- Turns a sensor's rotor as a link moves its end.
- Datum: pivot axis; z = 0 at the housing drum's rim.
- Rotor end: 9.5 mm round with three flats 3.3 mm from the axis, z 13 to 18.5; 1.5 x 16 mm cross pin at z 15.8.
- Ball stud: ball centre at radius 43, z 21; collar underside z 10.5; grooved tail 6 x 6 mm.
- Housing: drum bore radius 15.8. Nose radius 8.3, up to z 12.1. Two opposite stop ribs, 5 mm broad, reach radius 11.3 and z 11.8. Swing 120°.
- Spring: coil radius 13, wire 1.5. Its leg ends at radius 13.2, z 14.7, 19° clockwise of the arm; top coil at z 7.8.
- 80 N at the ball against either stop; snap-back from the far stop if let go.
- Keep spray and grit out of the drum.
- -40 to +95 °C; 300,000 a year.

A cup with an arm covers the spring and reaches the ball in one moulding. PA6-GF30 is chosen for toughness, because the lever may snap back against its stops.

The cup's skirt enters the drum by 1 mm with about 0.4 mm of gap, a simple shield against spray. Inside hang two lugs, between 8.7 and 11.7 mm radius, which overlap the stop ribs by 2.3 mm. At 80 N each takes about 175 N, some 30 MPa at its root, which is rounded by 0.8 mm. Snap-back loads them harder and has to be tested.

The arm is 6 mm high and hollow underneath, with 2 mm walls and a middle rib. Only its tip is solid, to hold the stud's tail.

A 3 mm sleeve under the roof lengthens the hole for the spring's leg to 5 mm, and a funnel leads the leg in. Small pads seat the top coil. The boss is widened where the cross pin passes.

The part in CadQuery (millimetres):

```python
"""Lever. Heights here start 9 mm below the drum's rim, so the brief's z is 9 less."""

from math import atan, cos, degrees, radians, sin, sqrt, tan
import cadquery as cq

DRAFT, RIB_DRAFT = 1, 0.6
SHOULDER = 9
WELL_R, FLOOR = 15.8, 2.2
GUIDE_T = 1.6
SWING = 120
STOP_T = 5
DIMPLE_D, DIMPLE_DEEP = 1.4, 0.2
CUP_R, CUP_FACE, CUP_WALL, CUP_GAP, SKIRT = 16.25, 24, 2, 0.5, 1.5
CUP_ROOF = CUP_FACE - CUP_WALL
BOSS_R, BOSS_TOP = 7.5, 27.5
PIN_D = 1.5
PIN_Z = 24.8
PIN_PAD_W = 4.5
PIN_PAD_L = 16.6
ARM_R, ARM_TOP, ARM_LOW, ARM_WALL = 43, 19.5, 13.5, 2
ARM_TIP_R, ARM_ROOT_W, ARM_FLARE_W, ARM_BLEND_X = 7.7, 17.4, 22, 21
LABEL_L, LABEL_W, LABEL_AT = 10, 3.4, (31, 5)
LUG_R, LUG_OUT, LUG_LOW, LUG_BLEND = 8.7, 11.7, 18.5, 0.8
KEY_D = 9.5
KEY_FLATS = 6.6
KEY_LEAD = 0.4
WIRE = 1.5
COIL_R = 13
COILS = 6
HOOK_R = 2.2
SPRING_HOLE = 1.8
SPRING_AT = -19
SLEEVE_W, SLEEVE_H, FUNNEL_D = 3.6, 3, 2.2  # keeps 2.2 of the upper leg while the lugs are wound over the stops
COIL_LOW, COIL_HIGH = FLOOR + HOOK_R, CUP_ROOF - SLEEVE_H - HOOK_R
COIL_PITCH = (COIL_HIGH - COIL_LOW) / COILS
HOOK_TURN = degrees(atan(HOOK_R / COIL_R))
HOOK_RADIUS = sqrt(COIL_R**2 + HOOK_R**2)
PERCH_TURNS, PERCH_L = (45, 150, 255), 3  # three pads seat each end coil, so far from its leg
PERCHES = [(turn, HOOK_R + COIL_PITCH * turn / 360 - WIRE / 2 - 0.05) for turn in PERCH_TURNS]
TAIL_D, TAIL_L, TAIL_GROOVE, TAIL_WALL = 6, ARM_TOP - ARM_LOW, 5, 3.5  # moulded into the arm's solid tip
GRIP_L = 1.5


def rounded_outline(corners):
    """A face through corners (u, v, radius)."""
    points = [c[:2] for c in corners]
    outline = cq.Sketch().polygon([*points, points[0]])
    for u, v, r in corners:
        if r:
            outline = outline.reset().vertices(cq.selectors.NearestToPointSelector((u, v, 0))).fillet(r)
    return outline.reset()


def rotor_key():
    """Three flats and a round side: the lever fits one way only."""
    flat = KEY_FLATS / 2
    round_x = -sqrt((KEY_D / 2) ** 2 - flat**2)
    return (
        cq.Workplane("XY", origin=(0, 0, CUP_ROOF))
        .moveTo(round_x, -flat)
        .lineTo(flat, -flat)
        .lineTo(flat, flat)
        .lineTo(round_x, flat)
        .threePointArc((-KEY_D / 2, 0), (round_x, -flat))
        .close()
        .extrude(BOSS_TOP - CUP_ROOF, taper=RIB_DRAFT)
    )


def arm_outline(inset):
    """The lever's arm from above, drawn in by inset."""
    root, tip, flare = ARM_ROOT_W / 2 - inset, ARM_TIP_R - inset, (ARM_BLEND_X / 2, ARM_FLARE_W / 2 - inset)
    mid = cq.Edge.makeTangentArc(
        cq.Vector(ARM_BLEND_X, root, 0), cq.Vector(ARM_BLEND_X - ARM_R, root - tip, 0), cq.Vector(*flare, 0)
    ).positionAt(0.5)
    arm = (
        cq.Workplane("XY")
        .moveTo(ARM_BLEND_X, -root)
        .lineTo(ARM_R, -tip)
        .tangentArcPoint((ARM_R, tip), relative=False)
        .lineTo(ARM_BLEND_X, root)
        .threePointArc((mid.x, mid.y), flare)
        .lineTo(flare[0], -flare[1])
        .threePointArc((mid.x, -mid.y), (ARM_BLEND_X, -root))
        .close()
    )
    return cq.Sketch().face(arm.val())


def lever_body():
    """The lever before the ball stud takes its room."""
    slope, rim, inside = tan(radians(DRAFT)), SHOULDER + CUP_GAP, CUP_R - CUP_WALL
    widest = CUP_R + (CUP_FACE - ARM_LOW) * slope

    # Arm, blended up into the cup and hollow behind
    lever = (
        cq.Workplane("XY", origin=(0, 0, ARM_LOW))
        .placeSketch(arm_outline(0))
        .extrude(CUP_FACE - ARM_LOW, taper=DRAFT)
    )
    above = (
        cq.Workplane("XZ")
        .moveTo(ARM_BLEND_X / 2, CUP_FACE)
        .lineTo(2 * ARM_R, CUP_FACE)
        .lineTo(2 * ARM_R, ARM_TOP)
        .lineTo(ARM_BLEND_X, ARM_TOP)
        .radiusArc((ARM_BLEND_X / 2, CUP_FACE), ARM_BLEND_X)
        .close()
        .extrude(ARM_ROOT_W, both=True)
    )
    lever = lever.cut(above)
    outline = (  # pockets and ribs
        arm_outline(ARM_WALL)
        .circle(widest, mode="s")
        .rect(2 * ARM_R, 1.4, mode="s")
        .push([(ARM_R, 0)])
        .rect(TAIL_D + 2 * TAIL_WALL, ARM_ROOT_W, mode="s")
        .reset()
    )
    pockets = (
        cq.Workplane("XY", origin=(0, 0, ARM_LOW))
        .placeSketch(outline)
        .extrude(ARM_TOP - ARM_LOW - ARM_WALL, taper=DRAFT)
    )
    lever = lever.cut(pockets)
    lever = lever.cut(cq.Workplane("XY", origin=(*LABEL_AT, ARM_TOP)).box(LABEL_L, LABEL_W, 2 * DIMPLE_DEEP))

    # Cup, whose skirt dips into the drum, and boss
    profile = rounded_outline([(0, rim - SKIRT, 0), (WELL_R - 0.45, rim - SKIRT, 0), (WELL_R - 0.35, rim, 0), (widest - 0.1, rim, 0), (widest, ARM_LOW, 0),
                               (CUP_R, CUP_FACE, 0.4), (BOSS_R + 0.1, CUP_FACE, 0.3), (BOSS_R, BOSS_TOP, 0.3), (0, BOSS_TOP, 0)])
    lever = lever.union(cq.Workplane("XZ").placeSketch(profile).revolve(360, (0, 0, 0), (0, 1, 0)))
    lever = lever.cut(
        cq.Workplane(obj=cq.Solid.makeCone(inside + 0.25, inside, CUP_ROOF - rim + SKIRT, pnt=cq.Vector(0, 0, rim - SKIRT)))
    )
    pin_pad = (
        cq.Workplane("XY", origin=(0, 0, CUP_FACE))
        .rect(PIN_PAD_W, PIN_PAD_L)
        .extrude(BOSS_TOP - CUP_FACE - 0.5)
        .edges("|Z")
        .fillet(0.5)
    )
    lever = lever.union(pin_pad)

    # stop lugs
    lug_draft = (CUP_ROOF - LUG_LOW) * tan(radians(RIB_DRAFT))
    ring = (
        cq.Workplane("YZ")
        .polyline([(LUG_R, CUP_ROOF), (LUG_OUT, CUP_ROOF), (LUG_OUT - lug_draft, LUG_LOW), (LUG_R + lug_draft, LUG_LOW)])
        .close()
        .revolve(360, (0, 0, 0), (0, 1, 0))
    )
    apex, half = STOP_T / 2 / sin(radians(90 - SWING / 2)), CUP_R * tan(radians(90 - SWING / 2))
    wedge = (
        cq.Workplane(cq.Plane((0, 0, CUP_ROOF), (1, 0, 0), (0, 0, -1)))
        .polyline([(apex, 0), (apex + CUP_R, -half), (apex + CUP_R, half)])
        .close()
        .extrude(CUP_ROOF - LUG_LOW, taper=RIB_DRAFT)
    )
    lug = ring.intersect(wedge)
    lever = lever.union(lug).union(lug.mirror("YZ"))
    reach = LUG_OUT + 0.1
    lever = lever.edges(
        cq.selectors.BoxSelector((-reach, -reach, CUP_ROOF - 0.1), (reach, reach, CUP_ROOF + 0.1), boundingbox=True)
    ).fillet(LUG_BLEND)

    lever = lever.cut(rotor_key())
    reach = KEY_D / 2 + 0.1
    lever = lever.edges(
        cq.selectors.BoxSelector((-reach, -reach, CUP_ROOF - 0.1), (reach, reach, CUP_ROOF + 0.1), boundingbox=True)
    ).chamfer(KEY_LEAD)
    lever = lever.cut(cq.Workplane("XZ", origin=(0, 0, PIN_Z)).circle(PIN_D / 2).extrude(CUP_R, both=True))

    # Sleeve with a funnel for the spring's leg, and the pads for its end coil
    sleeve = (SPRING_AT, HOOK_RADIUS, SLEEVE_W, SLEEVE_W, SLEEVE_H)
    pads = [(SPRING_AT - HOOK_TURN - turn, COIL_R, PERCH_L, GUIDE_T, SLEEVE_H + high) for turn, high in PERCHES]
    for angle, r, long, wide, high in [sleeve, *pads]:
        x, y = cos(radians(angle)), sin(radians(angle))
        place = cq.Plane((r * x, r * y, CUP_ROOF), (x, y, 0), (0, 0, -1))
        lever = lever.union(cq.Workplane(place).rect(long, wide).extrude(high, taper=RIB_DRAFT))
    leg = (HOOK_RADIUS * cos(radians(SPRING_AT)), HOOK_RADIUS * sin(radians(SPRING_AT)), CUP_ROOF - SLEEVE_H)
    lever = lever.cut(cq.Workplane("XY", origin=leg).circle(SPRING_HOLE / 2).extrude(SLEEVE_H + CUP_WALL))
    lever = lever.cut(cq.Workplane(obj=cq.Solid.makeCone(FUNNEL_D / 2, SPRING_HOLE / 2, WIRE / 2, pnt=cq.Vector(*leg))))

    dimple = cq.Workplane("XY", origin=(BOSS_R - 1.3, 0, BOSS_TOP)).circle(DIMPLE_D / 2).extrude(-2 * DIMPLE_DEEP)
    return lever.cut(dimple)


def stud_tail():
    """The ball stud's grooved tail, in its place in the arm."""
    tail = cq.Workplane("XY", origin=(ARM_R, 0, ARM_LOW)).circle(TAIL_D / 2).extrude(TAIL_L)
    groove = (
        cq.Workplane("XY", origin=(ARM_R, 0, ARM_LOW + (TAIL_L - GRIP_L) / 2))
        .circle(TAIL_D / 2 + 0.5)
        .circle(TAIL_GROOVE / 2)
        .extrude(GRIP_L)
    )
    return tail.cut(groove)


result = lever_body().cut(stud_tail())
```
